The mains, air and signal connections of a soldering robot, and the fan that cools its electrics, sit at the back of the base. Design the panel that closes it.

Datum: x from the middle, z from the underside of the base plate.

- Opening: 497 mm wide, up to the deck's underside at z = 118.5.
- M4 threads face rearward at x = ±205.5, z = 42 and 88, and at x = 0 and ±140, z = 5.
- Two deck lips, 1.5 mm thick, pass through the panel's plane at x = 51 to 52.5 on both sides, from z = 95 up.
- Fan: 60 mm square, M4 at 50 mm pitch, 57 mm bore, 31 mm hub. No finger may reach it.
- Fused mains inlet: cut-out 27.5 x 32 mm, M3 screws 40 mm apart.
- D sockets with 37 and 9 pins, a 16 mm round socket, an M12 air union and an M4 earth stud.

One per robot, 300 a year.

Everything the panel meets lies in one plane, so it stays a flat 1.5 mm sheet, laser cut and powder coated. On the inside, a spot 12 mm across is masked round the earth stud, because the earth wire's toothed washer must bear on bare metal. The sheet measures 496.4 x 118.2 mm, which leaves 0.3 mm at the sides and top. Seven 4.5 mm holes match the frame's threads.

The deck's lips run through the panel, so two slots, 3 mm wide and 24 mm deep, are cut into its upper edge.

The fan grille is cut from the sheet itself, which saves a bought guard. Its seven slots are 4.5 mm wide, too narrow for a finger, at 7 mm pitch. Leaving out what lies over the hub, they open about 970 mm² of the fan's 1,800 mm² ring.

The fan has one half of the panel, and all connections share the other. The inlet's two screws get 4.2 mm holes for press-in M3 nuts, because the sheet is too thin to tap.

The part in CadQuery (millimetres):

```python
"""Rear panel, as seen from behind. Its outer face is z = 0, and y is the height above the floor: 20 more than the brief's z."""

import math
import cadquery as cq

SIDES = (1, -1)

SHEET = 1.5
SEAM = 0.3
CLEAR = {2: 2.4, 3: 3.4, 4: 4.5, 5: 5.5, 6: 6.6, 8: 9}
CLINCH_HOLE, STUD_HOLE = {3: 4.2, 4: 5.4}, 4
BASE_W = 500
DECK_Z = 140
FOOT_H = 20
PLATE_T = 10
PLATE_Z = FOOT_H + PLATE_T
INNER_X = BASE_W / 2 - SHEET
INNER_Z = DECK_Z - SHEET
SHELL_EDGE_X = 51
COLUMN_W = 38
COLUMN_X = INNER_X - COLUMN_W
FRAME_T = 10
FRAME_X = COLUMN_X - FRAME_T / 2
FRAME_END_Z = (62, 108)
BUTTON_HOLE = 16.2
DSUB_9, DSUB_37, DSUB_CUT_H = 25, 63.5, 11.4  # screw pitches and cut-out height of IEC 60807-3 connectors
FAN_AT = (100, 75)
FAN_PITCH = 50
INLET_AT, INLET_CUT, INLET_PITCH = (-165, 105), (27.5, 32), 40  # IEC 60320 C14 with fuse
EARTH_AT, AIR_AT = (-120, 110), (-57, 42)
IO_AT, SERIAL_AT, START_AT = (-90, 78), (-70, 110), (-165, 68)
REAR_SCREWS = [(side * FRAME_X, y) for side in SIDES for y in FRAME_END_Z] + [(x, FOOT_H + PLATE_T / 2) for x in (-140, 0, 140)]
BED_T = 12
Y_AXIS_Z = 127
RISER_H = Y_AXIS_Z - BED_T - PLATE_Z
SHELL_LIP = DECK_Z - PLATE_Z - RISER_H


def pair(half, middle=0):
    return middle - half, middle + half


def across(middle, pitch):
    """Two points side by side, a pitch apart."""
    return [(x, middle[1]) for x in pair(pitch / 2, middle[0])]


def pierce(body, points, d):
    """Round holes through the sheet."""
    return body.pushPoints(points).circle(d / 2).cutThruAll()


def window(body, middle, size, radius):
    """A rectangular cut-out with rounded corners."""
    sketch = cq.Sketch().rect(*size).vertices().fillet(radius)
    return body.pushPoints([middle]).placeSketch(sketch).cutThruAll()


def dsub_cutout(body, middle, pitch):
    body = window(body, middle, (pitch - 6.2, DSUB_CUT_H), 2)
    return pierce(body, across(middle, pitch), 2 * 1.6)


panel = (
    cq.Workplane("XY")
    .pushPoints([(0, (FOOT_H + INNER_Z - SEAM) / 2)])
    .rect(2 * (INNER_X - SEAM), INNER_Z - SEAM - FOOT_H)
    .extrude(-SHEET)
    .edges("|Z")
    .fillet(2)
)

# room for the shells' lips
panel = (
    panel.pushPoints([(side * (SHELL_EDGE_X + SHEET / 2), DECK_Z - (SHELL_LIP + 1) / 2) for side in SIDES])
    .rect(2 * SHEET, SHELL_LIP + 1)
    .cutThruAll()
)

fan_screws = [(x, y) for x in pair(FAN_PITCH / 2, FAN_AT[0]) for y in pair(FAN_PITCH / 2, FAN_AT[1])]
panel = pierce(panel, REAR_SCREWS + fan_screws, CLEAR[4])

for row in range(-21, 22, 7):  # fan grille
    travel = 2 * round(math.sqrt(26 ** 2 - row ** 2))
    panel = panel.pushPoints([(FAN_AT[0], FAN_AT[1] + row)]).slot2D(travel + 4.5, 4.5).cutThruAll()

panel = window(panel, INLET_AT, INLET_CUT, 1)
panel = pierce(panel, across(INLET_AT, INLET_PITCH), CLINCH_HOLE[3])
panel = pierce(panel, [EARTH_AT], STUD_HOLE)
panel = pierce(panel, [AIR_AT], 12.2)
panel = pierce(panel, [START_AT], BUTTON_HOLE)
panel = dsub_cutout(panel, IO_AT, DSUB_37)
panel = dsub_cutout(panel, SERIAL_AT, DSUB_9)

result = panel
```
